Upper housing of a handlebar gear shifter; the mechanism hangs in it. Millimetres from the shaft's axis and the seam (z up), angles anticlockwise.
1. Shaft Ø5, 8 hexagon head on z 13, stack against z 9.5.
2. Pawl pin Ø3.5 at radius 21.3, 21°, position tolerance 0.1; shoulder z 8.
3. Cable at z 6.2, 12.5 off-axis, heading −33°; M6 adjuster 42 along; Ø4.4 head enters behind.
4. Clamp's M4 screw at (−1.7,29.8,5.2), heading 252°; 5.8 N m.
5. Spool, radius 14.3, z 3–10.6, stopped at 255° and 277°; 460 N.
6. Lever neck 10.4×4.4 at 157°, stopped at ±12°, 240 N; spring 10×Ø4 at radius 17.6.
7. Winding pawl's hub, radius 3.1, stopped at radius 19, 221.5°.
8. Spring ends: one hooked in at (5.5,−4.7), one leg bearing on the side of the screw post at (19.7,15.2).
9. M2.5 screws: below (25,−14), (19.7,15.2), (−20.9,−6.8); above (24,−7), (−1,−14.8).
10. Rain, salt; 60,000 a year.

One piece has to hold shaft, pin, adjuster and clamp in line, with stops and bosses all round. At 60,000 a year that is a die casting, in aluminium A380, painted against salt. Walls are about 2 mm with 2 degrees of draft, so nearly everything draws along the shaft; a single slide forms the cable outlet.

A raised pad, 2.3 mm high, stiffens the roof where the shaft pulls, and its hexagonal pocket keeps the shaft's head from turning. The spool's stop is a block hanging from the roof, tied to the side wall by a rib because it takes 460 N.

Round the clamp's M4 screw the casting is solid and about 8.3 mm wide, which leaves 2.1 mm on each side of the thread. The adjuster gets 12 mm of M6 thread. The lever's slot is a fan whose ends are its stops.

The shaft and pin holes are drilled and reamed after casting, since their spacing sets how deep the pawl meets the ratchet.

CAD program (FreeCAD, mm):

```python
"""Top shell."""

from math import cos, radians, sin, tan

import FreeCAD as App
import Part
from FreeCAD import Vector


def polar(r, angle, corner=None):
    point = (r * cos(radians(angle)), r * sin(radians(angle)))
    return point if corner is None else (*point, corner)


def turned(point, angle):
    (x, y), c, s = point, cos(radians(angle)), sin(radians(angle))
    return (x * c - y * s, x * s + y * c)


def turn(angle):
    return App.Placement(Vector(0, 0, 0), App.Rotation(Vector(0, 0, 1), angle))


def shift(x, y, z=0):
    return App.Placement(Vector(x, y, z), App.Rotation())


def placed(shape, placement):
    """A copy of the shape, carried along by the placement."""
    shape = shape.copy()
    shape.Placement = placement * shape.Placement
    return shape


WALL, DRAFT = 2, 2
WAIST_Z = 6
LEDGE_Z = 9
DECK_Z = 10.5
ROOF_Z = 13
BODY = [(32, -19.7, 3), (3, -26, 50), (-11, -24.6, 8), (-20, -17, 30), (-26.2, -8.3, 5), (-23.9, 3, 40), (-15.7, 22.3, 3),
        (-3, 23, 25), (8.5, 22, 8), (24, 11, 50), (37.5, -4, 4), (35, -13.5, 15)]
CROWN = [(31.2, -18.7, 3), (7, -22.4, 50), (-9, -19.9, 8), (-15, -15, 20), (-19.3, -8.8, 5), (-17, 3.5, 40), (-13.5, 14.8, 5),
         (-3.5, 18.2, 25), (7.1, 19, 8), (22.2, 9.6, 50), (36.6, -4.7, 4), (34.2, -13.3, 15)]
SHOULDER = [(WAIST_Z, 0.04), (8, 0.16), (10.3, 0.5), (ROOF_Z, 1)]  # height, and share of the way from BODY to CROWN
DECK = [(24.8, 2, 4), (24.3, 18.2, 6.5), (5.5, 27.4, 20), (-10.4, 32.6, 3), (-16.2, 14.5, 4)]
LIP_H, LIP_T, LIP_PLAY = 1.2, 0.8, 0.1
SHELL_SCREWS = [(25, -14), (19.7, 15.2), (-20.9, -6.8)]
SCREW_D = 2.5
SCREW_DEPTH = 6.8
BOSS_R = 2.6
BOSS_Z = 7
HOOK_D = 1
CABLE_R, CABLE_Z, CABLE_ANGLE = 12.5, 6.2, -33
CABLE = turn(CABLE_ANGLE) * shift(0, CABLE_R)
SNOUT = [(8, -7.2, 3.5), (42.7, -7.2, 3), (42.7, 7.2, 3), (25, 7.9, 20), (8, 13.5, 3.5)]
OUTLET_START, OUTLET_END, OUTLET_R = 30, 42, 6.1
OUTLET = CABLE * App.Placement(Vector(OUTLET_END, 0, CABLE_Z), App.Rotation(Vector(0, 1, 0), Vector(0, 0, 1), Vector(1, 0, 0)))
DETENT_R = 1.6
DETENT_H = 0.4
ADJUSTER_D = 6
SEAT_D = 4.6
CLAMP_W = 12.5
CLAMP_PLAN = shift(0.3, 35.8) * turn(-18)
BACK_X = -6.3
MOUNT_D = 4
MOUNT_Z = 5.2
MOUNT_DEPTH = 8.5
MOUNT = CLAMP_PLAN * App.Placement(Vector(0, BACK_X, MOUNT_Z), App.Rotation(Vector(1, 0, 0), Vector(0, 0, -1), Vector(0, 1, 0)))
SHAFT_D = 5
SHAFT_AF = 8
PAD_R, PAD_Z, HUB_R, HUB_Z, FLANGE_Z = 10.5, 15.3, 5.5, 9.5, 8
RATCHET_Z = 1
RATCHET_T = 2
RELEASE_T = 1.5
SPOOL_Z = RATCHET_Z + RATCHET_T
STOP_ANGLE, STOP_HALF, STOP_Z = 266, 11, 5  # the block that stops the spool both ways
STOP = [polar(11.1, -STOP_HALF, 0.3), polar(18, -STOP_HALF, 1), polar(18, STOP_HALF, 1), polar(11.1, STOP_HALF, 0.3), (11.1, 0, 8)]
CAP_SCREWS = [polar(14.8, STOP_ANGLE), (24, -7)]
SPIGOT_D = 3.5
PAWL_TOP = 2.7
PAWL_HUB_R = 3.1
ANCHOR_R = 21.3
ANCHOR_ANGLE = 21
ANCHOR_AT = polar(ANCHOR_R, ANCHOR_ANGLE)
WINDER_R = 19
WINDER_ANGLE = 221.5
RELEASE_ANGLE = 157
RELEASE_STROKE = 12
PADDLE_T = 4.4
NECK_W = 10.4
RELEASE = turn(RELEASE_ANGLE)
CENTRING_X, CENTRING_L, CENTRING_D = 17.6, 10, 4
SPOOL_SPRING = dict(r=6.8, start=160, wound=-1980, leg=2.5)


def outline(corners, inset=0, z=0):
    """The wire through the rounded corners, with every side moved in by inset."""
    if sum(p[0] * q[1] - p[1] * q[0] for p, q in zip(corners, corners[1:] + corners[:1])) < 0:
        corners = corners[::-1]
    points, arcs = [Vector(x, y, z) for x, y, _ in corners], []
    for before, here, after, corner in zip(points[-1:] + points, points, points[1:] + points[:1], corners):
        u, v = (here - before).normalize(), (after - here).normalize()
        a, b = Vector(-u.y, u.x, 0), Vector(-v.y, v.x, 0)
        moved = here + (a + b) * (inset / (1 + a.dot(b)))
        r = max(corner[2] - inset * (1 if a.cross(b).z > 0 else -1), 0.2)
        half = u.getAngle(v) / 2
        middle = moved + (v - u).normalize() * (r / cos(half) - r)
        arcs.append((moved - u * (r * tan(half)), middle, moved + v * (r * tan(half))))
    edges, last = [], arcs[-1][2]
    for start, middle, end in arcs:
        edges += [Part.LineSegment(last, start).toShape(), Part.Arc(start, middle, end).toShape()]
        last = end
    return Part.Wire(edges)


def block(corners, height, inset=0, edge=0, draft=DRAFT, base=0):
    """A drafted block from z = base to z = height, up or down, with its far edge rounded."""
    far_inset = inset + abs(height - base) * tan(radians(draft))
    part = Part.makeLoft([outline(corners, inset, base), outline(corners, far_inset, height)], True, True)
    if edge:
        part = part.makeFillet(edge, [e for e in part.Edges if abs(e.CenterOfMass.z - height) < 0.01])
    return part


def rectangle(x0, x1, y0, y1, r=1):
    return [(x0, y0, r), (x1, y0, r), (x1, y1, r), (x0, y1, r)]


def post(at, r, z0, z1):
    """A drafted round post, of radius r at z0, that widens toward z1."""
    return Part.makeCone(r, r + (z1 - z0) * tan(radians(DRAFT)), z1 - z0, Vector(*at, z0))


def rod(at, d, z0, z1):
    return Part.makeCylinder(d / 2, abs(z1 - z0), Vector(*at, min(z0, z1)))


def seam(inset):
    """The housing's outline in the seam; the wall at the snout's end is measured from the outlet's face."""
    back = shift(OUTLET_END - SNOUT[1][0], 0)
    wires = [outline(BODY), outline(DECK), placed(outline(SNOUT), CABLE * back)]
    body, deck, snout = [Part.Face(wire).extrude(Vector(0, 0, -1)) for wire in wires]
    plate = body.fuse(deck).fuse(snout).removeSplitter()
    top = max(plate.Faces, key=lambda face: face.CenterOfMass.z)
    return Part.Face(top.OuterWire.makeOffset2D(-inset).Wires[0])


def top_form(inset):
    """The top shell's outside, or with an inset the room in it: dome, deck and snout."""
    def level(z, share):
        corners = [[a + (b - a) * share for a, b in zip(p, q)] for p, q in zip(BODY, CROWN)]
        return outline(corners, inset * (1 - 0.2 * share) + 0.15, z - inset * (0.3 + 0.7 * share))

    skirt = Part.makeLoft([outline(BODY, inset), level(*SHOULDER[0])], True, True)
    dome = Part.makeLoft([level(*row) for row in SHOULDER], True, False, False, 8)
    deck = block(DECK, DECK_Z - inset, inset, 2.5 - 0.7 * inset)
    snout = block(SNOUT, LEDGE_Z - inset, inset, 2.5 - 0.7 * inset)
    return skirt.fuse(dome).fuse(deck).fuse(placed(snout, CABLE))


def release_slot():
    """The fan that the release lever's neck sweeps through the wall; its ends are the lever's stops."""
    ends = [turned((x, side * NECK_W / 2), side * RELEASE_STROKE) for x, side in ((19.5, -1), (25, -1), (25, 0), (25, 1), (19.5, 1))]
    half = PADDLE_T / 2 + 0.3
    fan = Part.Face(Part.makePolygon([Vector(*end, -half) for end in ends + ends[:1]]))
    return placed(fan.extrude(Vector(0, 0, 2 * half)), RELEASE)


def centring_seat(root, side):
    """A rib from the roof or the floor, notched for half of the centring spring."""
    reach = CENTRING_L / 2 + 2
    rib = block(rectangle(CENTRING_X - 1.4, CENTRING_X + 1.4, -reach, reach), side * (RELEASE_T / 2 + 0.2), draft=1.5, base=root)
    notch_h = CENTRING_D + 0.2
    notch = Part.makeBox(4, CENTRING_L, notch_h, Vector(CENTRING_X - 2, -CENTRING_L / 2, -notch_h / 2))
    return placed(rib.cut(notch), RELEASE)


def port():
    """The threading port beside the clamp: a notch from above, the window under the deck's edge, and the way for the cable's head."""
    notch = block(rectangle(-16, -7.6, -19.2, 0), -1, draft=3, base=ROOF_Z)
    window = block(rectangle(-12, -5, -19, BACK_X - WALL - 0.2), DECK_Z - WALL - 0.1, base=-1)
    passage = block(rectangle(-25, -12, -2.9, 2.9), CABLE_Z + SEAT_D / 2 + 0.4, base=-1)
    return placed(notch, CLAMP_PLAN), placed(window, CLAMP_PLAN), placed(passage, CABLE)


def tip(spring):
    """The end of a torsion spring's upper leg, in plan."""
    return turned((spring["r"], -spring["leg"]), spring["start"] + spring["wound"])


def top_room():
    """The room in the top shell, less the bosses that hang in it"""
    winder = turn(WINDER_ANGLE) * shift(WINDER_R, 0)
    room = top_form(WALL)
    for boss in [
        post((0, 0), HUB_R, HUB_Z, ROOF_Z),
        post(ANCHOR_AT, 3.5, FLANGE_Z, ROOF_Z),
        post(CAP_SCREWS[1], BOSS_R, BOSS_Z, ROOF_Z),
        # the spool's stop, and its rib to the wall
        placed(block(STOP, STOP_Z, (SPOOL_Z - ROOF_Z) * tan(radians(DRAFT)), base=ROOF_Z), turn(STOP_ANGLE)),
        placed(block(rectangle(16, 27, -1.2, 1.2, 0.5), BOSS_Z, base=ROOF_Z), turn(STOP_ANGLE)),
        *[post(at, BOSS_R, 0, ROOF_Z) for at in SHELL_SCREWS],
        # the rib that the winding pawl's hub comes home against
        placed(block(rectangle(-0.8, 0.8, -8, -PAWL_HUB_R, 0.4), LIP_H, (PAWL_TOP - ROOF_Z) * tan(radians(DRAFT)), base=ROOF_Z), winder),
        placed(block(rectangle(OUTLET_START, 50, -5.8, 10, 1), -1, base=ROOF_Z), CABLE),
        placed(block(rectangle(-4.4, 4.4, BACK_X - MOUNT_DEPTH, 0, 2.5), -1, base=ROOF_Z), CLAMP_PLAN),
    ]:
        room = room.cut(boss)
    return room


def hexagon_wire(flat_r, z):
    """A hexagon around the z axis, with a corner on +x and its flats at flat_r."""
    corners = [polar(flat_r / cos(radians(30)), 60 * i) for i in range(6)]
    return Part.makePolygon([Vector(*corner, z) for corner in corners + corners[:1]])


shell = top_form(0)
shell = shell.fuse(placed(rod((0, 0), 2 * OUTLET_R, 18 - OUTLET_END, 0), OUTLET))
shell = shell.fuse(
    placed(block(rectangle(-7.8, -CLAMP_W / 2 - 0.1, -21.5, BACK_X - 1, 0.6), DECK_Z + 2, base=DECK_Z - 1.5, edge=0.3), CLAMP_PLAN)
)

# The pad that stiffens the roof, with a hexagon that keeps the shaft's head from turning
pad_h = PAD_Z - ROOF_Z
flat_r = SHAFT_AF / 2 + 0.12
hexagon = Part.makeLoft([hexagon_wire(flat_r, ROOF_Z), hexagon_wire(flat_r + pad_h * tan(radians(DRAFT)), PAD_Z)], True, True)
shell = shell.fuse(Part.makeCone(PAD_R, PAD_R - 1.9, pad_h, Vector(0, 0, ROOF_Z))).cut(hexagon)

shell = shell.cut(top_room())
shell = shell.cut(seam(WALL - LIP_T - LIP_PLAY).extrude(Vector(0, 0, LIP_H)))
shell = shell.fuse(top_form(WALL / 4).common(centring_seat(ROOF_Z - WALL, 1)))
for opening in [*port(), release_slot()]:
    shell = shell.cut(opening)

# The outlet's face, with two detent ribs
shell = shell.cut(placed(Part.makeBox(20, 20, 5, Vector(-10, -10, 0)), OUTLET))
for x in (-4.7, 4.7):
    rib = Part.makeCylinder(DETENT_R, 1.6, Vector(x - 0.8, 0, DETENT_H - DETENT_R), Vector(1, 0, 0))
    shell = shell.fuse(placed(rib, OUTLET))

# holes
for hole in [
    placed(rod((0, 0), ADJUSTER_D, 1, OUTLET_START - OUTLET_END - 1), OUTLET),
    placed(rod((0, 0), MOUNT_D, 1, -MOUNT_DEPTH - 1), MOUNT),
    rod((0, 0), SHAFT_D, HUB_Z, ROOF_Z),
    rod(ANCHOR_AT, SPIGOT_D, BOSS_Z, ROOF_Z),
    rod(tip(SPOOL_SPRING), HOOK_D, HUB_Z, PAD_Z),
    *[rod(at, SCREW_D, STOP_Z, ROOF_Z) for at in CAP_SCREWS],
    *[rod(at, SCREW_D, 0, LIP_H + SCREW_DEPTH) for at in SHELL_SCREWS],
]:
    shell = shell.cut(hole)

result = shell.removeSplitter()
Part.show(result)
```
